An oven's two doors hang on four lift-off hinges, two leaves to each. One part should serve as lower and upper leaf, on cabinet and doors alike: 8 per oven, 3200 a year.

- The hinge pin stands upright, its axis 3.25 mm outside the flat side wall that the leaves lie on.
- A 1 mm collar at the pin's middle separates the knuckles. Below it the pin is 3.58 mm thick and pressed in; above it 3.3 mm and free to turn. Each end enters 10.5 mm.
- Two M5 bolts with 10 mm washers hold each leaf, 14.5 mm from the pin's axis and 16.5 mm above and below the collar's middle.
- The doors weigh 7.5 kg together, centred 200 mm from the axis, on hinges 320 mm apart.
- They swing up to 150 degrees and lift straight off.
- Wiped with isopropanol, handled with gloves.

The two leaves of a hinge are one part, the second turned upside down. So the knuckle takes just under half of the 54 mm height, and the other half is cut back 3.75 mm from the axis. The opposite knuckle, 3.25 mm in radius, turns there with 0.5 mm to spare.

The leaf is laser-cut from 1.5 mm 304 and its edge is curled through 290 degrees. The curl's 3.5 mm bore grips the pin's 3.58 mm half and leaves its 3.3 mm half 0.2 mm of play. One bore so serves both positions, and the door lifts off the free half.

The doors pull at each hinge with 7.5 × 9.81 × 200 / 320 ≈ 46 N. The pin enters only the 10.5 mm of knuckle next to the collar, so the bolt in the knuckle's half of the leaf takes about (16.5 + 5.75) / 33 ≈ 67% of this, and the other bolt the rest. Even if that half, 26.5 mm high, took it all, it would bend across its bolt hole with at most 46 × 14.5 / ((26.5 − 5.5) × 1.5² / 6) ≈ 85 MPa, well below the 200 MPa or so at which 304 yields.

The leaf reaches 22 mm from the axis. Its outer corners are rounded to 10 mm, which spares gloves and still leaves metal all round the washers.

The model, in OpenSCAD:

```openscad
// Hinge leaf.

$fn = 96;

eps = 0.01;
RELIEF = 0.5;
LEAF_T = 1.5;
LEAF_W = 22;
LEAF_H = 54;
PIN_D = 3.5;
PIN_COLLAR = 1;
CURL = 290;
KNUCKLE = PIN_D / 2 + LEAF_T;
BOLT_OFF = 14.5;
BOLT_PITCH = 33;
BOLT_D = 5.5;
CORNER_R = 10;


// Flat outline: x runs away from the pin, y runs along it.
module outline() {
    hull() {
        translate([0, -LEAF_H / 2])
            square([LEAF_W - CORNER_R, LEAF_H]);
        for (s = [-1, 1])
            translate([LEAF_W - CORNER_R, s * (LEAF_H / 2 - CORNER_R)])
                circle(r = CORNER_R);
    }
}

module plate() {
    translate([PIN_D / 2, 0, 0])
        rotate([90, 0, 90])
            linear_extrude(height = LEAF_T)
                difference() {
                    outline();
                    // room for the other leaf's knuckle
                    translate([-eps, -PIN_COLLAR / 2])
                        square([KNUCKLE + RELIEF + eps, (LEAF_H + PIN_COLLAR) / 2 + eps]);
                    for (s = [-1, 1])
                        translate([BOLT_OFF, s * BOLT_PITCH / 2])
                            circle(d = BOLT_D);
                }
}

// The knuckle curls from the plate's edge around the pin.
module knuckle() {
    rotate_extrude(angle = -CURL)
        translate([PIN_D / 2, -LEAF_H / 2])
            square([LEAF_T, (LEAF_H - PIN_COLLAR) / 2]);
}

union() {
    plate();
    knuckle();
}
```
